Graduated arc of a pendulum letter scale. It swings with the pendulum past a fixed pointer. Angles are from plumb, to the right, about the main pivot.

- Held by 1.6 mm rivets, both 66 mm from the pivot, at -4.5 and 77 degrees.
- Pointer: 1 mm in front of the arc, its tip 68 mm from the pivot; it comes in round the outer edge, 78.5 mm out.
- A neighbour lies 3 mm beyond the first rivet.
- Marks from 0 to 100 g in steps of 2 g, the tens easy to pick out. For m grams, tan(angle) = 24.43 m / (3,060 - 19.09 m).
- Overload pulls the rivets apart with 26 N.
- Light, readable in office light, and lasting for years of handling.
- 20,000 a year.

The formula puts 100 g at 64.8 degrees, so all the marks fit between the rivets. The arc is a band 12 mm wide, 60 to 72 mm from the pivot. It is blanked from 0.6 mm C260 brass, nickel plated, and weighs about 6 g. It ends 2.5 mm past each rivet, short of the neighbour.

The 26 N acts along the chord, 16 mm from the band's middle. That bends it with about 420 N·mm, or about 40 MPa where a long mark thins the band.

There are 51 marks, engraved 0.2 mm deep and 0.25 mm wide, so they outlast printing. They start 71 mm from the pivot. The short ones are 3.5 mm long and just show beyond the pointer's tip; every tenth gram has a 10 mm mark. The first two marks are the closest, 1.1 mm apart at the tip.

The part in FreeCAD (millimetres):

```python
"""Arc. Origin at the main pivot."""

import FreeCAD as App
import Part
from FreeCAD import Vector
from math import atan2, cos, degrees, radians, sin, tan


def swung(r, angle):
    """The point r from the main pivot, at an angle to the right of straight down."""
    return Vector(r * sin(radians(angle)), -r * cos(radians(angle)), 0)


CORNER = 0.5
ARM, ARM_RISE = 31, 38  # from the main pivot to where the load hangs on the pendulum; degrees above level at zero
LOAD = swung(ARM, 90 + ARM_RISE)
RIVET_HOLE = 1.7
LEVER_LAG = -4.5
ARC_R, ARC_W, ARC_T = 66, 12, 0.6  # mean radius, width, thickness
ARC_FAR, ARC_LAP = 77, 2.2  # degrees: to the far rivet, past each rivet
NEAR_RIVET = swung(ARC_R, LEVER_LAG)
FAR_RIVET = swung(ARC_R, ARC_FAR)
CAPACITY, DIVISION, LONG_EVERY = 100, 2, 10  # grams
RESTORING = 3060  # gram millimetres a radian: how hard the empty scale returns to zero
TICK_W, TICK_DEEP, TICK_FLANK = 0.25, 0.2, 30
TICK_SHORT, TICK_LONG, TICK_R = 3.5, 10, ARC_R + ARC_W / 2 - 1
Z = Vector(0, 0, 1)


def reading(grams):
    """The swing at which the pendulum balances a load."""
    return degrees(atan2(grams * LOAD.x, RESTORING - grams * LOAD.y))


def tick(angle, length):
    """A groove with sloping flanks and round ends, along the radius at an angle."""
    top = TICK_W / 2
    bottom = top - TICK_DEEP * tan(radians(TICK_FLANK))
    floor = ARC_T - TICK_DEEP
    section = Part.makePolygon([
        Vector(-top, -TICK_R, ARC_T),
        Vector(-bottom, -TICK_R, floor),
        Vector(bottom, -TICK_R, floor),
        Vector(top, -TICK_R, ARC_T),
        Vector(-top, -TICK_R, ARC_T),
    ])
    groove = Part.Face(section).extrude(Vector(0, length, 0))
    half_cone = Part.makeCone(bottom, top, TICK_DEEP, Vector(0, 0, floor), Z, 180)
    inner_end = half_cone.translated(Vector(0, length - TICK_R, 0))
    outer_end = half_cone.rotated(Vector(0, 0, 0), Z, 180).translated(Vector(0, -TICK_R, 0))
    groove = groove.fuse([inner_end, outer_end]).removeSplitter()
    return groove.rotated(Vector(0, 0, 0), Z, angle)


TICKS = [(reading(g), TICK_SHORT if g % LONG_EVERY else TICK_LONG) for g in range(0, CAPACITY + 1, DIVISION)]

inner, outer = ARC_R - ARC_W / 2, ARC_R + ARC_W / 2
start, end = LEVER_LAG - ARC_LAP, ARC_FAR + ARC_LAP
middle = (start + end) / 2

outline = Part.Wire([
    Part.LineSegment(swung(inner, start), swung(outer, start)).toShape(),
    Part.Arc(swung(outer, start), swung(outer, middle), swung(outer, end)).toShape(),
    Part.LineSegment(swung(outer, end), swung(inner, end)).toShape(),
    Part.Arc(swung(inner, end), swung(inner, middle), swung(inner, start)).toShape(),
])
arc = Part.Face(outline).extrude(Vector(0, 0, ARC_T))
corners = [e for e in arc.Edges if abs(e.tangentAt(e.FirstParameter).z) > 0.9]
arc = arc.makeFillet(CORNER, corners)
arc = arc.cut([Part.makeCylinder(RIVET_HOLE / 2, ARC_T, rivet) for rivet in (NEAR_RIVET, FAR_RIVET)])

result = arc.cut([tick(angle, length) for angle, length in TICKS])
Part.show(result)
```
